The shoe closes the lower left front corner of a bench instrument's case, where two base rails end short of a corner post. 50 are needed a year.

Datum: the post's screw axis, with heights from the bench.
- The post above has its underside at 15 mm. Its faces lie 15 mm to the left and 15 mm forward, with a corner radius of 25.5 mm.
- The front rail ends 11 mm to the right; the side rail ends 16 mm behind. Both undersides are at 5 mm.
- A floor plate enters from the right and rear, between heights 13 and 15 mm. It reaches 9.7 mm left and 10 mm forward, with a corner radius of 18 mm.
- A metal foot comes up on the axis: 18 mm across up to height 5 mm, then 13 mm across up to the plate. It carries the weight, and the post's screw clamps it against the plate.
- The shoe may stand up to 2 mm proud of the post.
- Cleaning fluids and knocks from hands are to be expected.

The foot carries the weight, so this is a filler that must follow a curved corner and let two neighbours in. At 50 a year I sinter it from PA12 and dye it grey; there is no mould to pay off, and the rebate costs nothing extra.

The block is 26.8 × 31.8 × 9.6 mm and fills the gap between both rail ends and the post. It stands 0.8 mm proud of the post's faces and 1.3 mm at the rounded corner, so that small errors look like a deliberate step. The outer corner has a radius of 25 mm.

A rebate 2 mm deep in the top takes the floor plate, with 0.3 mm of room at the side and 1 mm in front. It is open to the right and rear, where the plate comes in.

A 13.4 mm hole passes the foot's shank with 0.2 mm all round. The foot's 18 mm head is wider, and keeps the shoe from dropping out. The lower edges have a 1.2 mm chamfer.

The shoe has 0.4 mm of play in height: the web under the plate is 7.6 mm thick, and the foot's shank is 8 mm long. Sintering can add 0.3 mm, which still leaves 0.1 mm. With a web of 8 mm the shank would then stop short of the plate, and the screw would clamp nylon, which creeps and lets it go slack. The price is a gap of 0.4 mm under the post, as the shoe rests on the foot's head.

CAD program (CadQuery, mm):

```python
"""Left front shoe. The post's screw axis is at x = -257, y = -198; z = 0 is the shoe's underside, 5 mm above the bench. Left is -x, and the front is -y."""

import cadquery as cq

THICK = 2
CASE_X = 272
CASE_FRONT = -213
POST_X, POST_R = 246, 26
RAIL_T = 8
CORNER_SHANK = 13
SIDE_FRONT = -182
PANEL_X = 267
FRONT_PORT = (-257, -198)
SHOE_PROUD = 0.8
SHOE_PLAY = 0.4  # in height, so that the post's screw clamps the foot and never the shoe

web = RAIL_T - SHOE_PLAY
x, y = -(CASE_X + SHOE_PROUD), CASE_FRONT - SHOE_PROUD

shoe = (
    cq.Workplane("XY")
    .box(-POST_X - x, SIDE_FRONT - y, web + THICK, centered=False)
    .translate((x, y, 0))
    .edges("|Z and <X and <Y")
    .fillet(POST_R - 1)
    .faces("<Z")
    .edges()
    .chamfer(1.2)
)

plate_room = (
    cq.Workplane("XY")
    .box(PANEL_X - POST_X + 1, SIDE_FRONT + 1 - (CASE_FRONT + 4), THICK, centered=False)
    .translate((-PANEL_X, CASE_FRONT + 4, web))
    .edges("|Z and <X and <Y")
    .fillet(18)
)

port = cq.Workplane("XY").center(*FRONT_PORT).circle((CORNER_SHANK + 0.4) / 2).extrude(web)

result = shoe.cut(plate_room).cut(port)
```
